We need the seal between a survey boat's deck and a screwed-down service hatch. Take the hatch centre as datum, x along the boat.

- The deck opening is 312 x 74 mm in plan, with 18 mm corners. The deck slopes 10° across the boat there, so on the slope the opening is 75.1 mm wide.
- The hatch is a flat metal plate, 350 x 118 mm with 12 mm corners.
- Eight M4 screws hold it: at y = -49, x = ±50 and ±150; at y = +49, x = ±66 and ±162.
- Round each screw stands a steel spacer, 7 mm across and 2.5 high, which sets the gap between deck and plate.

The seal must keep out rain, spray and the odd wave (IP65). It sits in sun and river water and is opened for service many times. Forty a year.

The spacers fix the closed gap at 2.5 mm, so the free choice is how much to squeeze. I take closed-cell EPDM sponge 4 mm thick. It closes by 1.5 mm, or 38 %, which leaves it something to give where plate and deck aren't quite flat. The cells don't soak up water if an edge is cut.

The frame is laser cut in one piece, so there is no joint to leak. Its outside matches the plate. Its opening is 316 x 78 mm, 1.4 mm back from the deck's edge along the sides and nearly 2 mm at the ends, so a slightly shifted gasket still lies on the deck and stays out of the hatchway. That leaves a band 20 mm wide along the sides and 17 mm at the ends.

The eight holes are 7 mm, the size of the spacers, so the gasket keeps the loose spacers in place while the hatch goes on, and the screws then locate both. Beside each hole at least 6.5 mm of sponge is left towards the opening, and about as much outside.

The part in OpenSCAD (millimetres):

```openscad
// Hatch gasket.

$fn = 96;

hatch_size = [350, 118];
hatch_r = 12;
hatch_opening = [312, 74];
opening_r = 18;
hatch_holes = [
    for (x = [-150, -50, 50, 150]) [x, -49],
    for (x = [-162, -66, 66, 162]) [x, 49]
];
gasket_t = 4;
gasket_stop_d = 7;

module rounded_rectangle(size, r) {
    offset(r = r)
        square([size[0] - 2 * r, size[1] - 2 * r], center = true);
}

module hatch_frame(inside) {
    difference() {
        rounded_rectangle(hatch_size, hatch_r);
        rounded_rectangle([hatch_opening[0] + inside, hatch_opening[1] + inside], opening_r);
    }
}

module gasket() {
    linear_extrude(height = gasket_t)
        difference() {
            hatch_frame(4);
            for (p = hatch_holes)
                translate(p)
                    circle(d = gasket_stop_d);
        }
}

gasket();
```
